A PTFE bellows in our air-driven pump is sealed by pressing its flange into a plastic head. We need a part that takes the casing's clamp force and gives the flange a steady share, even as the plastic creeps. The force is 13 kN, an estimated 18 kN hot.

Heights are from the flange's back.

- Flange: 135.8 mm across. Outside it the head has a seat at the same height, from 168 mm across to its 180 mm bore.
- Casing ring: presses from the other side, between 145 and 158 mm across.
- Bellows: 112 mm neck above the flange; the first fold, 142 mm across, starts at 6.1 mm at mid-stroke.
- Four 9.9 mm rods slide through on a 160 mm circle. At one end their 17.8 mm bushes must be kept in the head.

It works in dry air, or acid after a leak. We need 800 a year.

The strap works as a lever. Its heel stands on the head, its toe on the flange, and the casing ring presses between them. From the mean contact radii the toe takes (86.8 − 75.8) / (86.8 − 62.7) = 0.46 of the force. Creep doesn't change that share.

The neck lies between a wider flange and a wider fold, so a whole ring could not get there. Two halves go in from the sides, with 0.5 mm between them.

I laser-cut them from 6 mm 304 stainless sheet and grind them flat to 5 mm, because they clamp a seal. Acids such as hydrochloric and hydrofluoric attack 304, so after a leak the pump must be stopped and its half rings replaced. At 18 kN the bending stress is 0.46 × 18,000 × 13 / (442 × 5² / 6), about 60 MPa, well below yield. At mid-stroke the first fold is 1.1 mm away.

The 115 mm bore clears the neck by 1.5 mm. The 12 mm rod holes clear the rods by 1 mm and still cover the bushes' rims.

The part in build123d (millimetres):

```python
"""Base half ring. A clamp strap: its heel stands on the head, and its toe puts 46% of the clamp force on the flange however that creeps."""

from math import cos, radians, sin
from build123d import *

M5 = (5, 0.8)
DIAGONAL = 45
HALF_RING_T, HALF_RING_BORE, SPLIT, BASE_RING_D = 5, 115, 0.5, 179
ROD_CIRCLE = 160
ROD_HOLE = 12


def on_circle(d, count, start):
    return [(d / 2 * cos(radians(start + 360 * k / count)), d / 2 * sin(radians(start + 360 * k / count))) for k in range(count)]


RODS = on_circle(ROD_CIRCLE, 4, DIAGONAL)
CUT = Mode.SUBTRACT
d = BASE_RING_D
rod_hole = ROD_HOLE
tapped = ()

with BuildPart() as half:
    with BuildSketch():
        Circle(d / 2)
        Circle(HALF_RING_BORE / 2, mode=CUT)
        with Locations((0, SPLIT / 2)):
            Rectangle(d, d, align=(Align.CENTER, Align.MAX), mode=CUT)
        with Locations(*RODS[:2]):
            Circle(rod_hole / 2, mode=CUT)
    extrude(amount=HALF_RING_T)
    for place in tapped:
        with Locations(place):
            Hole(M5[0] / 2)

result = half.part
```
